The front cover of a steel battery box comes off for service, and its screws can only be reached from outside. Each side wall needs a part inside that reaches forward and holds the cover's edge. That makes two a pack and 4,000 a year. Depths are from the box's front, heights from its bottom.

- The side wall starts at depth 37. Inside, it runs from height 1.6 to 718.4.
- The cover's side ends at depth 36.5. Its inner face lies 0.4 mm further out than the wall's. Its front edge is rolled to a radius of 20.
- Five M3 countersunk screws sit at depth 30, at heights 30, 195, 360, 525 and 690.
- A handle stiffener on the same wall starts at depth 39 and covers heights 204 to 304.
- The cover weighs about 5 kg and has 18 screws in all. Transport shocks reach 20 g.

Each screw carries little: 5 kg x 196 m/s² / 18 is 54 N, in shear. A flat strip of 1.2 mm DC01 will do, cut by laser, with five 4.2 mm holes for M3 clinch nuts. Captive nuts are needed because nobody can hold a loose one behind a closed cover.

The strip is 27 mm wide, from depth 22 to 49. Its front edge therefore stays 2 mm behind the cover's roll, and 12 mm lies on the side wall for the spot welds. It is 710 long, which leaves 3.4 mm at each end.

The handle stiffener would collide with it, so a notch 101 long and 10.5 deep passes round the stiffener with 0.5 mm to spare. The nearest screw hole ends 6.4 mm before the notch.

Left and right use the same blank. Only the face from which the nuts are pressed in changes.

The part in CadQuery (millimetres):

```python
"""Side lip. Origin: the middle of the strip, at height 360 and depth 35.5 in the box; x points up and y to the rear."""

import cadquery as cq

THIN = 1.2
CLINCH = {3: (4.2, 6.3, 1.5), 4: (5.4, 7.9, 2), 5: (6.4, 8.7, 2), 6: (8.7, 11, 4)}  # hole, body across, body high
PCB_HOLE = 3.2
HEIGHT = 720
LIP_Y, LIP_W, LIP_END = 22, 27, 5  # front edge, width, distance from the corners
SCREW_Y = 30
SIDE_SCREWS = [165 * (k - 2) for k in range(5)]  # from half height
HANDLE_Y, HANDLE_Z = 87, 254
HANDLE_PLATE = (96, 100)


def flat(length, width, t, corner=1, holes=(), d=PCB_HOLE):
    """A flat blank on z = 0 with round corners and one size of hole."""
    blank = cq.Workplane("XY").rect(length, width).extrude(t).edges("|Z").fillet(corner)
    if holes:
        blank = blank.cut(cq.Workplane("XY").pushPoints(holes).circle(d / 2).extrude(t))
    return blank


def lip(length, screws):
    """A strip that is spot welded inside the tray's rim and takes the cover's nuts."""
    return flat(length - 2 * LIP_END, LIP_W, THIN, 2, [(x, SCREW_Y - LIP_Y - LIP_W / 2) for x in screws], CLINCH[3][0])


notch = (
    cq.Workplane("XY")
    .center(HANDLE_Z - HEIGHT / 2, HANDLE_Y - LIP_Y - LIP_W / 2)  # clears the handle plate
    .rect(HANDLE_PLATE[1] + 1, HANDLE_PLATE[0] + 1)
    .extrude(THIN)
    .edges("|Z")
    .fillet(4)
)
strip = lip(HEIGHT, SIDE_SCREWS).cut(notch)

result = strip
```
